The coloured lid on a toy quadcopter's back sits flush in an opening of the black shell. Datum: rotors' centre on the floor, y rearward, mm.
- Opening, half outline at z 32.5, before play: (11, −15.8), (11.6, −4.7), (19.2, −8.3), (15.7, 4), (11.2, 16), (9.7, 33.5). Its sides lean out 12° upward.
- Ledge 1 wide round the opening, 1 below the flush surface.
- Flush surface at y −11 / 5 / 29: middle 34.0 / 34.7 / 35.0 high, 0.5 lower at x ±8.9 / 8.8 / 8.5; 2 further out it has dropped 1.5 / 1.0 / 2.2 more, 8 further out 3.8 / 4.1 / 5.3.
- Catches at x ±4.5 beyond both ends, 0.15 clear of the outline, undersides at 28.45; slots 3.4 wide lead to them. Circuit boards lie below, their tops at 27.0.
- A hand leans on it with 20 N.
- Fitted from above without tools; 200,000 a year.

The hand's 20 N should go straight into the ledge, so the skin is 1 mm thick and rests on it all round except at the hooks, which only hold the lid down. ABS moulds with a good surface in its own colour and is springy enough for short hooks.

Two hooks stand at each end. Their barbs reach out 0.55 mm, so with the 0.15 mm gap they hold by 0.4. The front pair goes in first at a tilt; then only the rear pair has to spring. As the lid swings down, the rear barbs' tips, 49.85 mm behind its upper front edge and 5.7 below it, sweep a radius of √(49.85² + 5.7²) = 50.2 mm. The opening is 49.6 long with its gaps, so the rear hooks bend by 0.6 on the way. A rear hook is 1.1 mm thick and about 5.5 mm long, so its strain is 1.5 × 1.1 × 0.6 / 5.5² = 3 %, which ABS stands for a few fittings.

The hooks narrow to 2.5 mm at the barb. Their sides lean 3.5°, because the mould's halves shut on each other there, and this spares a slide under each barb.

CAD program (CadQuery, mm):

```python
"""Canopy."""

import math
import cadquery as cq

Z_SEAM = 26.2  # the frame meets guards and shell
ABS_WALL = 1
SKIN_WALL = 1
RIB_DRAFT = 0.6
SHUT_DRAFT = 3.5  # of edges along which the mould's halves shut on each other
PLAY = 0.1
CROWN = 0.5
FLANK_STEPS = (2, 4, 8, 18)
SKIN = [  # y, crown height, shoulder x, fall of the flank at each step beyond the shoulder
    (-43, 29.8, 11.2, (3.2, 4.6, 5.6, 6.4)),
    (-35, 31.3, 10.6, (2.7, 3.9, 4.8, 5.8)),
    (-27, 32.5, 9.9, (2.1, 3.2, 4.1, 5.3)),
    (-19, 33.4, 9.2, (1.7, 2.7, 3.7, 5.2)),
    (-11, 34.0, 8.9, (1.5, 2.6, 3.8, 5.6)),
    (-3, 34.4, 8.8, (1.1, 2.1, 3.9, 6.2)),
    (5, 34.7, 8.8, (1.0, 2.1, 4.1, 6.5)),
    (13, 34.9, 8.8, (1.1, 2.4, 4.3, 6.6)),
    (21, 35.0, 8.7, (1.6, 3.1, 4.8, 6.8)),
    (29, 35.0, 8.5, (2.2, 4.0, 5.3, 6.8)),
    (37, 34.9, 8.3, (2.6, 4.5, 5.6, 6.8)),
    (45, 34.7, 8.2, (2.7, 4.6, 5.6, 6.8)),
]
Z_CREST = 35
CANOPY_FRONT, CANOPY_REAR = -15.8, 33.5
CANOPY = [(11, CANOPY_FRONT, 0.4), (11.6, -4.7, 1.3), (19.2, -8.3, 2), (15.7, 4, 8), (11.2, 16, 12), (9.7, CANOPY_REAR, 1.5)]  # x, y, corner radius
SEAT_BEVEL, Z_CANOPY_EDGE = 12, 32.5  # the canopy's side edges lean outward
HOOK_X, HOOK_W, HOOK_BARB, HOOK_LAND, HOOK_TIP, Z_HOOK = 4.5, 3, 0.55, 0.35, 1.1, 28.3
HOOK_BARB_W = 2.5  # the hooks taper from their roots to their barbs
Z_BELLY = 13.5


def tan(degrees):
    return math.tan(math.radians(degrees))


def both_sides(half):
    """An anticlockwise outline from its right half."""
    return [*half, *[(-x, y) for x, y in reversed(half)]]


def skin_section(y, crown, shoulder, falls, depth):
    """Crowned top and hollow flanks at one station, depth under the outer face."""
    line = [cq.Vector(shoulder, y, crown - CROWN), *[cq.Vector(shoulder + step, y, crown - CROWN - fall) for step, fall in zip(FLANK_STEPS, falls)]]
    ways = [cq.Vector(shoulder, 0, -2 * CROWN), *[b - a for a, b in zip(line, line[1:])]]
    normals = [cq.Vector(-way.z, 0, way.x).normalized() for way in ways]
    right = [p - (m + n) * (depth / (1 + m.dot(n))) for p, m, n in zip(line, normals, [*normals[1:], normals[-1]])]
    left = [cq.Vector(-p.x, y, p.z) for p in right]
    feet = [cq.Vector(side[-1].x, y, Z_BELLY) for side in (right, left)]
    flanks = [cq.Edge.makeSpline(side, parameters=[0, *FLANK_STEPS]) for side in (right, left)]
    top = cq.Edge.makeSpline([left[0], cq.Vector(0, y, crown - depth), right[0]], parameters=[0, 1, 2])
    belly = [cq.Edge.makeLine(a, b) for a, b in zip((right[-1], *feet), (*feet, left[-1]))]
    return cq.Wire.assembleEdges([top, flanks[0], *belly, flanks[1]])


def skin(depth):
    """The solid under the body's upper surface."""
    return cq.Workplane(obj=cq.Solid.makeLoft([skin_section(*row, depth) for row in SKIN]))


def canopy_plan(z):
    out = (z - Z_CANOPY_EDGE) * tan(SEAT_BEVEL)
    line = [cq.Vector(x, y, 0) for x, y, _ in CANOPY]
    normals = [cq.Vector(b.y - a.y, a.x - b.x, 0).normalized() for a, b in zip(line, line[1:])]
    between = [p + (m + n) * (out / (1 + m.dot(n))) for p, m, n in zip(line[1:], normals, normals[1:])]
    corners = [(line[0].x + out, CANOPY_FRONT), *[(p.x, p.y) for p in between], (line[-1].x + out, CANOPY_REAR)]
    plan = cq.Wire.makePolygon([cq.Vector(x, y, z) for x, y in both_sides(corners)], close=True)
    for (x, y), (_, _, radius) in zip(corners, CANOPY):
        pair = [v for v in plan.Vertices() if math.hypot(abs(v.X) - x, v.Y - y) < 1e-4]
        plan = plan.fillet2D(radius, pair)
    return plan


canopy_prism = cq.Workplane(obj=cq.Solid.makeLoft([canopy_plan(z) for z in (Z_SEAM + 0.5, Z_CREST + 0.5)], True))

HOOKS = [cq.Location((side * HOOK_X, y, 0), (0, 0, 1), turn) for y, turn in ((CANOPY_FRONT, 180), (CANOPY_REAR, 0)) for side in (1, -1)]

# The wedge between a hook's two sides
hook_taper = (
    cq.Workplane("XZ")
    .polyline(both_sides([(HOOK_BARB_W / 2 + (z - Z_HOOK) * tan(SHUT_DRAFT), z) for z in (Z_SEAM, Z_CREST)]))
    .close()
    .extrude(HOOK_W, both=True)
)
hook = (
    cq.Workplane("YZ")
    .polyline([
        (0, Z_CREST),
        (-ABS_WALL - PLAY, Z_CREST),
        (-ABS_WALL, Z_HOOK - HOOK_TIP),
        (-PLAY, Z_HOOK - HOOK_TIP),
        (HOOK_BARB, Z_HOOK - HOOK_LAND),
        (HOOK_BARB, Z_HOOK),
        ((Z_CREST - Z_HOOK) * tan(RIB_DRAFT), Z_HOOK),
    ])
    .close()
    .extrude(HOOK_W, both=True)
    .intersect(hook_taper)
    .solids()
    .val()
)
hooks = cq.Workplane(obj=cq.Compound.makeCompound([hook.moved(place) for place in HOOKS])).intersect(skin(SKIN_WALL / 2))

canopy = skin(0).intersect(canopy_prism).cut(skin(SKIN_WALL)).union(hooks)

result = canopy
```
